- Job: carries a linear slide's two guide rails, ball screw supports, end plates and feet.
- Datum: middle of the underside. Screw axis 40.5 mm up.
- Rails: 15 mm wide, 400 long, starting 96 from the motor end, centres 37.5 to each side, undersides 34 up, drilled for M3 every 60 mm. The far rail is the straight reference; the near one is aligned to it.
- Screw supports: centres 69 and 506 from the motor end, feet also 34 up, 86 wide. Their bellies hang to 22.5 mm radius about the axis.
- The nut's 48 mm flange travels along the axis, and so does its housing, whose lower corners reach 24.4 from the axis. The bearing cap on the motor-end support reaches 24.7.
- The carriage overhangs the sides with its underside 62 up. Its inner shoulder runs 55.8 from the middle, down to 55 up.
- Switches need M3 square nuts (5.5 x 1.8) anywhere along either side; feet need M5 slot-6 nuts, 40 apart.
- Length between end plates 518; the feet's recess is 122 wide.
- Loads: 2.1 kN peak thrust; 6.8 kN on a support in a run-in, from buffers 64.5 up.
- Dry indoor air. 600 a year.

Nearly everything asked for runs the full length, so the base is an extrusion in 6063-T6, sawn to 518 mm, milled and clear anodised. The slots for switch and foot nuts come with the profile.

- The rails and supports share one height, so both seats are milled together at 34.
- A 3 mm shoulder locates the far rail. The near seat is 0.2 mm wider toward its wall, which leaves room to align that rail.
- A trough of 26 mm radius clears the nut's flange by 2 mm, its housing by 1.6, the bearing cap by 1.3 and the supports' bellies by 3.5.
- Hollows take out weight, but an 8 mm web stays between them under each rail. The M3 threads, 9 deep, end in the solid metal above it.
- The side walls are 3.2 mm thick and end at 58.5. That leaves 3.5 mm under the carriage's overhang and 1 mm beside its shoulder.
- Reamed holes for 4 mm dowels place the supports and the motor plate.

CAD program (FreeCAD, mm):

```python
"""Base. x runs from its motor end, y from its middle toward the far rail, z up from its underside."""

import math
import FreeCAD as App
import Part
from FreeCAD import Vector

PITCH = {3: 0.5, 4: 0.7, 5: 0.8, 6: 1.0}
DRILL_PAST, JIG_PAST = 2, 0.5  # a blind hole is drilled this far past its thread or reamed length
REAM_STOCK = 0.2
DRILL_POINT = 0.3  # height of a 118 degree point, in diameters
MOUTH = 0.3  # chamfer at small holes
DOWEL_IN, DOWEL_PRESS = 7, 3.97  # pressed length, and the hole that it is pressed into
WIDTH = 120
MOTOR_PLATE_T = 12
BASE_L = 518
AXIS_Z = 40.5
WALL_Z = 58.5
HEEL_W, HEEL_H = 2, 5  # steep chamfer along the lower edges
WALL_T, WALL_R = 3.2, 2.5
TROUGH_R = 26  # clears the ball nut's flange
SEAT_Z = 34  # rails and screw supports stand here
SHOULDER_H = 3
NEAR_RAIL_PLAY = 0.2  # the far rail is the reference, the near one is aligned to it
FLUTE_Z, FLUTE_W = (43.5, 45.5, 47.5, 49.5), 0.8  # fine V grooves in the side walls
BAND_Z, BAND_H, BAND_DEEP = 17, 9, 0.6  # shallow band sunk into each side wall
SWITCH_SLOT_Z, SWITCH_SLOT = 28.5, (3.2, 1.5, 5.8, 4.1)  # T-slot for DIN 562 M3 square nuts: mouth, lip, width, depth
FOOT_SLOT_Y, FOOT_SLOT = 20, (6.2, 3, 11, 9.2)  # profile slot 6: mouth, lip, width, depth
MIDDLE_VOID = [(-11.5, 3), (11.5, 3), (11.5, 11.5), (-11.5, 11.5)]
INNER_VOID = [(28, 3), (34.5, 3), (34.5, 18), (31.5, 21.5), (22, 21.5), (12, 11.7), (28, 11.7)]
OUTER_VOID = [(42.5, 3), (55.5, 3), (57, 6.5), (57, 18.5), (50, 18.5), (50, 26), (53, 27.5), (53, 34), (47.5, 34), (46, 31), (42.5, 31)]
VOID_R, PROFILE_R = 1.5, 0.4
PLATE_SCREWS = [(s * y, z) for y, z in ((54, 22.5), (38.5, 12)) for s in (-1, 1)]  # M4
PLATE_TAP = 12
PLATE_DOWELS = [(-37, 27), (37, 27)]  # they hold the motor's pilot on the screw's axis
RAIL_X = 108
RAIL_Y = 37.5
RAIL_W = 15
RAIL_PITCH, RAIL_END, RAIL_COUNT = 60, 20, 7
RAIL_SCREW = 3
RAIL_TAP = 9  # thread in the base
RAIL_HOLES = [RAIL_END + i * RAIL_PITCH for i in range(RAIL_COUNT)]
FIXED_X = 81
FAR_X = 518
EAR_SCREW_Y = 36
EAR_DOWEL_Y = 30
EAR_TAP = 10.5
FIXED_SCREWS = [(x, s * EAR_SCREW_Y) for x in (-6.5, 6.5) for s in (-1, 1)]  # M5
FAR_SCREWS = [(-2, s * EAR_SCREW_Y) for s in (-1, 1)]  # toward the buffers, whose push would tip the support
FIXED_DOWELS = [(0, s * EAR_DOWEL_Y) for s in (-1, 1)]
FAR_DOWELS = [(5, s * EAR_DOWEL_Y) for s in (-1, 1)]


def top(z, points):
    """Places (x, y) on a face that looks up."""
    return [App.Placement(Vector(x, y, z), App.Rotation()) for x, y in points]


def front(x, points):
    """Places (y, z) on a face that looks toward the motor."""
    return [App.Placement(Vector(x, y, z), App.Rotation(Vector(0, 1, 0), -90)) for y, z in points]


def back(x, points):
    """Places (y, z) on a face that looks away from the motor."""
    return [App.Placement(Vector(x, y, z), App.Rotation(Vector(0, 1, 0), 90)) for y, z in points]


def at_places(shape, places):
    """Copies of a shape, one at each place."""
    return [shape.transformed(place.toMatrix()) for place in places]


def hole(d, depth, mouth=0):
    shape = Part.makeCylinder(d / 2, depth, Vector(0, 0, -depth))
    if mouth:
        shape = shape.fuse(lead_in(d, mouth))
    return shape


def lead_in(d, size):
    return Part.makeCone(d / 2, d / 2 + size, size, Vector(0, 0, -size))


def drilled(d, depth):
    point = DRILL_POINT * d
    return hole(d, depth).fuse(Part.makeCone(0, d / 2, point, Vector(0, 0, -depth - point)))


def tapped(size, depth):
    return hole(size, depth).fuse(drilled(size - PITCH[size], depth + DRILL_PAST)).removeSplitter()


def reamed(d, depth, past=DRILL_PAST):
    return hole(d, depth, MOUTH).fuse(drilled(round(d) - REAM_STOCK, depth + past)).removeSplitter()


def both_sides(half):
    """An outline from its half at +y, given from the bottom up."""
    return [*half, *[(-y, z, r) for y, z, r in reversed(half)]]


def profile(corners):
    """A face across the base, from its corners (y, z, radius)."""
    points = [Vector(0, y, z) for y, z, r in corners]
    bends = []  # start, middle and end of each corner
    for i, (y, z, r) in enumerate(corners):
        p = points[i]
        if not r:
            bends.append((p, p, p))
            continue
        u = (points[i - 1] - p).normalize()
        v = (points[(i + 1) % len(points)] - p).normalize()
        half = u.getAngle(v) / 2
        reach = r / math.tan(half)
        middle = p + (u + v).normalize() * (r / math.sin(half) - r)
        bends.append((p + u * reach, middle, p + v * reach))
    edges = []
    for i, (start, middle, end) in enumerate(bends):
        edges.append(Part.LineSegment(bends[i - 1][2], start).toShape())
        if corners[i][2]:
            edges.append(Part.Arc(start, middle, end).toShape())
    return Part.Face(Part.Wire(edges))


def rectangle(y, z, width, height, r=0):
    """A rectangular face around (y, z)."""
    return profile([(y + i * width / 2, z + j * height / 2, r) for i, j in ((-1, -1), (1, -1), (1, 1), (-1, 1))])


def t_slot(mouth, lip, width, depth):
    """The faces of a T-slot that goes from the origin toward +z."""
    return [rectangle(0, 0, mouth, 2 * depth),
            rectangle(0, (lip + depth) / 2, width, depth - lip, PROFILE_R)]


def base_section():
    """The base profile."""
    side, shoulder, ledge = WIDTH / 2, RAIL_Y + RAIL_W / 2, SEAT_Z + SHOULDER_H
    section = profile(both_sides([(side - HEEL_W, 0, 0), (side, HEEL_H, 0), (side, WALL_Z, WALL_R), (side - WALL_T, WALL_Z, PROFILE_R),
                                  (side - WALL_T, ledge, VOID_R), (shoulder, ledge, 0), (shoulder, SEAT_Z, 0)]))
    cuts = [Part.Face(Part.Wire(Part.makeCircle(TROUGH_R, Vector(0, 0, AXIS_Z), Vector(1, 0, 0))))]
    cuts.append(profile([(y, z, VOID_R) for y, z in MIDDLE_VOID]))
    for s in (-1, 1):
        for z in FLUTE_Z:
            w = FLUTE_W / 2
            cuts.append(profile([(s * side + w, z, 0), (s * side, z + w, 0), (s * side - w, z, 0), (s * side, z - w, 0)]))
        cuts.append(rectangle(s * side, BAND_Z, 2 * BAND_DEEP, BAND_H, PROFILE_R))
        switch_place = App.Placement(Vector(0, s * side, SWITCH_SLOT_Z), App.Rotation(Vector(1, 0, 0), s * 90))
        for face in t_slot(*SWITCH_SLOT):
            cuts.append(face.transformed(switch_place.toMatrix()))
        for face in t_slot(*FOOT_SLOT):
            cuts.append(face.translated(Vector(0, s * FOOT_SLOT_Y, 0)))
        for void in (INNER_VOID, OUTER_VOID):
            cuts.append(profile([(s * y, z, VOID_R) for y, z in void]))
    return section.cut(cuts)


BASE_RAIL_HOLES = [(RAIL_X + x - MOTOR_PLATE_T, s * RAIL_Y) for s in (-1, 1) for x in RAIL_HOLES]
BASE_EAR_HOLES = [(at + x - MOTOR_PLATE_T, y) for at, points in ((FIXED_X, FIXED_SCREWS), (FAR_X, FAR_SCREWS)) for x, y in points]
BASE_DOWELS = [(at + x - MOTOR_PLATE_T, y) for at, points in ((FIXED_X, FIXED_DOWELS), (FAR_X, FAR_DOWELS)) for x, y in points]

base = base_section().extrude(Vector(BASE_L, 0, 0))
base = base.cut(Part.makeBox(BASE_L, RAIL_W, SHOULDER_H, Vector(0, -RAIL_Y - NEAR_RAIL_PLAY - RAIL_W / 2, SEAT_Z)))
base = base.removeSplitter()

holes = at_places(tapped(RAIL_SCREW, RAIL_TAP), top(SEAT_Z, BASE_RAIL_HOLES))
holes += at_places(tapped(5, EAR_TAP), top(SEAT_Z, BASE_EAR_HOLES))
holes += at_places(reamed(DOWEL_PRESS, DOWEL_IN), top(SEAT_Z, BASE_DOWELS))
holes += at_places(tapped(4, PLATE_TAP), front(0, PLATE_SCREWS))
holes += at_places(reamed(DOWEL_PRESS, DOWEL_IN, JIG_PAST), front(0, PLATE_DOWELS))
holes += at_places(tapped(4, PLATE_TAP), back(BASE_L, PLATE_SCREWS))

result = base.cut(holes).removeSplitter()
Part.show(result)
```
